On a camera dolly each of three wheels steers in an 82 mm drum that turns in a 10 mm thick aluminium plate, and this finger-operated screw locks one drum. It runs in an M5 hole, 12 mm long, that goes radially from the plate's edge to the drum at mid-thickness, 19 mm above the floor, and nothing may come closer to the floor than 5 mm. Its inner end holds a plastic pad, 4 mm across and 1.5 mm thick, by a 2.58 mm shank 3 mm long; it must press with 205 N, indoors, several times a day, and we need 1,500 a year.

Pressing with 205 N through an M5 thread takes about 0.2 x 5 mm x 205 N = 0.2 N m. A 16 mm head asks 26 N at its rim for that, which a thumb and finger can give because the rim is knurled. On a smooth rim, with a friction of 0.3 on the plating, they would have to pinch it with 26 / 2 / 0.3 = 43 N, too much for many hands several times a day. The rim has a straight knurl of 1 mm pitch, 0.4 mm deep and 16 mm across its crests. Its ridges catch in the skin and hold like a friction of about 0.6, so a pinch of 26 / 2 / 0.6 = 22 N is enough. Its lowest point is 11 mm above the floor.

The screw is turned from brass bar, which cuts cleanly and runs well in an aluminium thread, and is nickel-plated for handling. The thread is 13 mm long, and with the pad on the drum 10.5 mm of it is engaged in the hole. Behind it a 3.8 mm neck, thinner than the thread's root, gives the threading tool its run-out.

An 8 mm collar, 3 mm long, carries the 6 mm thick head clear of the plate's edge. In the locked position the collar is still 4.5 mm from the plate, so the pad can wear without the screw bottoming. The end has a 2.5 mm hole, 3 mm deep, which grips the pad's shank by 0.08 mm.

The part in CadQuery (millimetres):

```python
"""Thumbscrew. It stands on its inner end, at z = 0, with its head up; in the plate it lies level."""

import cadquery as cq

CHAMFER = 0.5
LOCK_THREAD = 5
THUMB_THREAD_L, THUMB_NECK_D, THUMB_NECK_L, THUMB_COLLAR_D, THUMB_COLLAR_L, THUMB_HEAD_D, THUMB_HEAD_L = 13, 3.8, 2, 8, 3, 16, 6
KNURLS, KNURL_DEPTH = 50, 0.4  # grooves round the head's rim, 1 mm apart
TIP_SHANK_L = 3
TIP_HOLE_D = 2.5

shank = (
    cq.Workplane("XY")
    .circle(LOCK_THREAD / 2)
    .extrude(THUMB_THREAD_L)
    .faces("<Z")
    .edges()
    .chamfer(CHAMFER)
    .faces(">Z")
    .workplane()
    .circle(THUMB_NECK_D / 2)
    .extrude(THUMB_NECK_L)
    .faces(">Z")
    .workplane()
    .circle(THUMB_COLLAR_D / 2)
    .extrude(THUMB_COLLAR_L)
)

head = THUMB_THREAD_L + THUMB_NECK_L + THUMB_COLLAR_L
knob = (
    cq.Workplane("XY", origin=(0, 0, head))
    .circle(THUMB_HEAD_D / 2)
    .extrude(THUMB_HEAD_L)
    .edges("%CIRCLE")
    .chamfer(CHAMFER)
)

# straight knurl: square vee grooves that run out in the head's chamfers
grooves = (
    cq.Workplane("XY", origin=(0, 0, head))
    .polarArray(THUMB_HEAD_D / 2, 0, 360, KNURLS)
    .polygon(4, 2 * KNURL_DEPTH)
    .extrude(THUMB_HEAD_L)
)

result = (
    shank.union(knob.cut(grooves))
    .faces("<Z")
    .workplane(origin=(0, 0, 0))
    .hole(TIP_HOLE_D, TIP_SHANK_L)
)
```
